A plastic cap closes the round housing of a robot joint, and the joint between them must keep out dust and splashes.

- The housing is 153 mm across outside, with a 4.5 mm wall and a small bead that makes the rim 155 mm across.
- The rim is cut on a plane tilted 15° to square.
- The cap stops on three posts, which leave a 1.4 mm gap over the rim, measured along the housing's axis.
- The cap is thin plastic on three M3 screws, so the seal must press lightly.
- It must stay on the housing when the cap is off for repairs.
- 2000 a year.

A gap set by posts, under a thin cap, calls for something soft that fills it without bowing the plastic. I use closed-cell foam, 2 mm thick, which the gap, 1.35 mm when measured square to the rim, squeezes by about 32%. A solid rubber ring would press much harder for the same squeeze.

Cut at 15°, the round rim becomes an ellipse, so the gasket is one too: 160.1 × 154.6 mm outside and 153.4 × 148.2 mm inside. That makes it about 3.2 mm wide. It lies on the wall's outer part and stays just inside the bead's edge.

The shape is flat, so a steel-rule die cuts it from self-adhesive sheet. The adhesive holds it on the housing when the cap comes off.

CAD program (OpenSCAD, mm):

```openscad
// Shoulder gasket.

$fn = 360;

RIM_SLANT = 15;

GASKET_THICK = 2;
GASKET_INSIDE = 2.4;
GASKET_OUTSIDE = 0.8;

BARREL = 153;


module rim_ellipse(r) {
    scale([1 / cos(RIM_SLANT), 1])
        circle(r);
}


module gasket_outline() {
    difference() {
        rim_ellipse(BARREL / 2 + GASKET_OUTSIDE);
        rim_ellipse(BARREL / 2 - GASKET_INSIDE);
    }
}


linear_extrude(GASKET_THICK)
    gasket_outline();
```
